- Four of these guide the parking legs on which a sheet lifter stands between jobs; 1,200 a year.
- The leg is 40 mm square tube and slides by hand. It reaches up to 190 mm beyond the sleeve when parked, and its foot may wander by no more than 6 mm.
- An 8 mm detent pin, pushed in by hand, locks the leg to the sleeve in both end positions. When the leg is pushed in, its foot rests against the sleeve's end, and its first pin hole lies 60 mm from there; the second is 185 mm further on.
- One flat side is welded to a second sleeve, 50 mm square, that travels along the lifter's arm.
- Load: the lifter weighs 120 kg and may rock on two legs, so 600 N along one leg, through the pin.
- Paint and workshop dust must not make the leg stick.

Square tube of 50 x 50 x 4 mm has a 42 mm bore, which leaves the leg 1 mm a side. That is loose enough for paint and dust, and needs no machining inside. S235 from stock is strong enough and welds flat against the neighbouring sleeve.

With that much play, length keeps the leg straight. Over 105 mm it can lean by 2 in 105, so a foot 190 mm out wanders 1 + 190 x 2 / 105 = 4.6 mm. A 44 mm sleeve would allow almost 10 mm.

One 8.5 mm hole, drilled through both walls 60 mm from the end where the foot rests, meets the leg's holes and takes the pin with enough play to push it in by hand. The pin presses on two 4 mm walls: 600 / (2 x 4 x 8) = 9 MPa. Otherwise the sleeve is only sawn and deburred.

The part in FreeCAD (millimetres):

```python
"""Leg sleeve."""

import FreeCAD as App
import Part
from FreeCAD import Vector

X = Vector(1, 0, 0)
SLEEVE_TUBE = (50, 50, 4, 7)
LEG_SLEEVE_L = 105
LEG_PIN_AT = 60
LEG_PIN_HOLE = 8.5


def rounded_box(width, height, corner, length):
    box = Part.makeBox(width, height, length, Vector(-width / 2, -height / 2, 0))
    upright = [e for e in box.Edges if e.BoundBox.ZLength > length / 2]
    return box.makeFillet(corner, upright)


def box_section(tube, length):
    width, height, wall, corner = tube
    outer = rounded_box(width, height, corner, length)
    inner = rounded_box(width - 2 * wall, height - 2 * wall, corner - wall, length)
    return outer.cut(inner)


tube = SLEEVE_TUBE
length = LEG_SLEEVE_L
holes = [LEG_PIN_AT]

part = box_section(tube, length)
for z in holes:
    part = part.cut(Part.makeCylinder(LEG_PIN_HOLE / 2, 2 * tube[0], Vector(-tube[0], 0, z), X))

result = part
Part.show(result)
```
